Design the front bumper skirt of an 87 kg floor robot, 1,000 a year. It is the last guard at a crawl: pushed from ahead or at a corner it must give 5 mm and press a switch. It hangs under a flat plate 138 mm above the floor on four rubber mounts, 10 in diameter and 15 long, with M4 threads. They stand at 60 either side of the centre line, 405 ahead of the drive axle, and at 166 either side, 361 ahead. Four switch plungers point outward 125 above the floor: two at ±24 facing ahead, with their tips 425.6 ahead, and two facing the slanted corners, with their tips at ±198.6, 356 ahead. Each stands 37 out of a switch body, 32 wide, 16 deep and 20 high, which hangs under the plate and must not be touched. A steel beam under the plate spans ±146, from 303 to 367 ahead, and must not be touched. The skirt may reach 450 ahead and 235 to each side, and must clear the floor by 15. It meets wet grit and detergent.

A bumper that is hit daily should bend and not crack, so I mould it in black polypropylene with a 3 mm wall. It runs round the nose only, from 22 to 137 mm above the floor, which leaves 1 mm under the plate.

The mounts are 15 mm long, but the skirt has to reach almost up to the plate. So each mount stands in a well whose floor lies 123 mm up. The well is 20 mm wide round a 10 mm mount, which gives the 5 mm of travel in every direction. A ledge along the top joins the wells to the wall. Its inner edge keeps 7 mm or more from the beam and 5.3 mm or more from the switch bodies, more than the travel.

The mount's screw fills the hole in the middle of the well's floor. Without a drain, wet grit that gets in under the plate would stay there, and could pack the 5 mm round a mount until the skirt no longer gives. So each well's floor has three 4 mm holes, 7.5 mm from the mount's axis, which clear the mount and the well's wall by 0.5 mm.

The wall stands 0.5 mm off the plungers at rest, so little of the travel is lost. It leans outward by 11 mm at the nose on its way down, so the part leaves a plain two-plate mould without slides.

The model, in CadQuery:

```python
"""Skirt. The origin is on the floor under the drive axle; ahead is -y, and z points up."""

import math
import cadquery as cq

THIN = 3  # the skirt's wall
COVER = 2.5  # the wall round each well
SKIRT = [(22, [(74, -439, 200), (150, -418, 90), (226, -348, 14), (226, -200, 14)]),
         (137, [(72, -428, 200), (144, -408, 90), (218, -342, 14), (218, -200, 14)])]
SKIRT_END = [(-320, 140), (-324, 100), (-335, 72), (-339, 20)]
SKIRT_MOUNT, SKIRT_GIVE = (10, 15), 5  # the rubber mounts that the skirt hangs on, and how far it gives
SKIRT_DRAINS, SKIRT_DRAIN_D = 3, 4  # holes in each well's floor, which let wet grit out
SKIRT_LEDGE = [(70, -394, 30), (153, -375, 4), (153, -355, 4), (200, -313, 0), (200, -300, 0)]  # stands clear of beam and switches by more than the give
BASE_Z = 138
CLEARANCE = {3: 3.4, 4: 4.5, 5: 5.5, 6: 6.6, 8: 9}
DRAFT = math.tan(math.radians(1))


def rounded(corners, z):
    """A closed wire through corners (x, y, radius) at height z."""
    points, ends, edges = [cq.Vector(c[0], c[1], z) for c in corners], [], []
    for k, here in enumerate(points):
        back, on = (points[k - 1] - here).normalized(), (points[(k + 1) % len(points)] - here).normalized()
        r, half = corners[k][2], math.acos(max(back.dot(on), -1)) / 2
        middle = here + (back + on).normalized() * (r / math.sin(half) - r) if r else here
        ends.append((here + back * (r / math.tan(half)), middle, here + on * (r / math.tan(half))))
    for k, (start, middle, end) in enumerate(ends):
        if (end - start).Length > 1e-6:
            edges.append(cq.Edge.makeThreePointArc(start, middle, end))
        if (ends[(k + 1) % len(ends)][0] - end).Length > 1e-6:
            edges.append(cq.Edge.makeLine(end, ends[(k + 1) % len(ends)][0]))
    return cq.Wire.assembleEdges(edges)


def inset_by(corners, inset):
    """The corners of a convex anticlockwise outline, moved inward."""
    points, out = [cq.Vector(c[0], c[1]) for c in corners], []
    for k, here in enumerate(points):
        a, b = (here - points[k - 1]).normalized(), (points[(k + 1) % len(points)] - here).normalized()
        shift = cq.Vector(-a.y - b.y, a.x + b.x) * (inset / (1 + a.dot(b)))
        out.append((here.x + shift.x, here.y + shift.y, max(corners[k][2] - inset, 1)))
    return out


def both_sides(half):
    return [*half, *[(-x, y, r) for x, y, r in reversed(half)]]


def plan_at(levels, z):
    """The half outline at height z, between or beyond the given plans."""
    (z0, low), (z1, high) = levels
    return [tuple(a + (b - a) * (z - z0) / (z1 - z0) for a, b in zip(p, q)) for p, q in zip(low, high)]


def hull(levels, inset, low, high):
    """A faceted body through the plans, from low to high, inset all round."""
    wires = [rounded(inset_by(both_sides(plan_at(levels, z)), inset), z) for z in (low, high)]
    return cq.Workplane(obj=cq.Solid.makeLoft(wires, True))


def pairs(*points):
    return [(side * x, y) for x, y in points for side in (-1, 1)]


def ring(radius, count, start=0):
    return [(radius * math.cos(a := math.radians(start + 360 * k / count)), radius * math.sin(a)) for k in range(count)]


def cones(points, z, d, height):
    """Drafted cones that stand on height z, d across at the bottom and wider at the top."""
    cone = cq.Solid.makeCone(d / 2, d / 2 + height * DRAFT, height)
    return cq.Workplane("XY", origin=(0, 0, z)).pushPoints(points).eachpoint(lambda loc: cone.moved(loc), True)


def holes(points, z, d, depth):
    return cq.Workplane("XY", origin=(0, 0, z)).pushPoints(points).circle(d / 2).extrude(depth, both=True)


SKIRT_SCREWS = pairs((60, -405), (166, -361))
SEAT_Z = BASE_Z - SKIRT_MOUNT[1]  # the floors of the wells

low, high = SKIRT[0][0], SKIRT[1][0]
skirt = hull(SKIRT, 0, low, high).edges(">Z").fillet(4)
room = hull(SKIRT, THIN, low - 1, high - THIN).edges(">Z").fillet(1.5)
skirt = skirt.cut(room)

ledge = cq.Workplane("XY").add(rounded(both_sides(SKIRT_LEDGE), high - 5)).toPending().extrude(6)
skirt = skirt.cut(ledge)

skirt_end = (
    cq.Workplane("YZ")
    .polyline([(-100, SKIRT_END[-1][1]), (-100, SKIRT_END[0][1]), *SKIRT_END])
    .close()
    .extrude(240, both=True)
)
skirt = skirt.cut(skirt_end)

bosses = cones(SKIRT_SCREWS, SEAT_Z - THIN, SKIRT_MOUNT[0] + 2 * (SKIRT_GIVE + COVER), high - SEAT_Z + THIN)
wells = cones(SKIRT_SCREWS, SEAT_Z, SKIRT_MOUNT[0] + 2 * SKIRT_GIVE, SKIRT_MOUNT[1])
skirt = skirt.union(bosses).cut(wells)

skirt = skirt.cut(holes(SKIRT_SCREWS, SEAT_Z, CLEARANCE[4], THIN + 1))
drains = ring((SKIRT_MOUNT[0] + SKIRT_GIVE) / 2, SKIRT_DRAINS, 90)  # midway between the mount and the well's wall
skirt = skirt.cut(holes([(x + u, y + v) for x, y in SKIRT_SCREWS for u, v in drains], SEAT_Z, SKIRT_DRAIN_D, THIN + 1))

result = skirt
```
